- Holds the air cylinder that presses a hot plate against an anvil, and ties cylinder and anvil together. Datum: the cylinder's axis, x forward, z up, in mm.
- The cylinder screws in from the rear face by its nose, M20 × 1.5 and 8 long.
- A support block lies flat on the rear face, from x −77 to −14 and z −49 to +43. Two M6 screws enter it from the front face at (−43, −33) and (−43, 15).
- Two anvil pins, tapped M5, stand on the front face at (1, −35) and (−19, 31).
- A guide rod, 20 across, slides through at (−29, −9).
- The thrust is 275 N on every pack. The hot plate, at 160 °C, comes within 10 of the front face.
- The hot plate meets the anvil only in a raised strip, from x −42 to −37 and z −49 to +103.
- Yearly need: 30.

The cylinder's nose is 8 mm long, so an 8 mm plate uses its whole thread. S235 stands the heat of the plate 10 mm away and takes a good thread. The outline, 70 × 92 mm, is laser-cut, and the holes are drilled in a jig.

Screw heads must not stand proud on either side. One pin's screw lies under the support block, and the hot plate moves in front. So the M5 holes are countersunk from the rear and the M6 holes from the front. The guide rod passes through 21 mm, so its own bushes guide it and not this plate.

The thrust bends the plate between the pins, 69 mm apart: 275 × 69/4 = 4.7 Nm. The strip that is pressed has its middle 48 mm from the cylinder's axis, which adds up to 275 × 48 = 13.2 Nm. At the narrowest place about 33 mm of width remains, with a section modulus of 33 × 8²/6 = 352 mm³. Even if it bore both moments at once, that would give some 51 MPa, and S235 yields at 235 MPa.

The model, in OpenSCAD:

```openscad
/*
Ram plate.

The cylinder's axis stands at (165, 49); x points forward and y up. The rear face lies at z = 0, the front face at z = 8.
*/

$fn = 96;
eps = 0.01;

CLEAR = [[5, 5.5], [6, 6.6]];
ROD_D = 20;
SEAM_H = 92;
SEAM_RAM = [165, 49];
SEAM_PINS = [[166, 14], [146, 80]];
SEAM_GUIDE = [136, 40];
SEAM_PLATE_T = 8;
SEAM_PLATE_SCREWS = [[122, 16], [122, 64]];

module pane(x0, x1, y0, y1, r) {
    offset(r) offset(delta = -r)
        translate([x0, y0]) square([x1 - x0, y1 - y0]);
}

module drill(d, depth) {
    translate([0, 0, -eps]) cylinder(d = d, h = depth + 2 * eps);
}

module countersink(d, depth) {
    r = lookup(d, CLEAR) / 2;
    top = 1.12 * d;
    rotate_extrude()
        polygon([
            [0, -eps], [top, -eps], [top, 0], [r, top - r],
            [r, depth + eps], [0, depth + eps]
        ]);
}

t = SEAM_PLATE_T;

difference() {
    linear_extrude(t) pane(112, 182, 0, SEAM_H, 4);
    translate(SEAM_GUIDE) drill(ROD_D + 1, t);
    for (p = SEAM_PLATE_SCREWS)
        translate([p.x, p.y, t]) rotate([180, 0, 0]) countersink(6, t);
    translate(SEAM_RAM) drill(20, t);
    for (p = SEAM_PINS)
        translate(p) countersink(5, t);
}
```
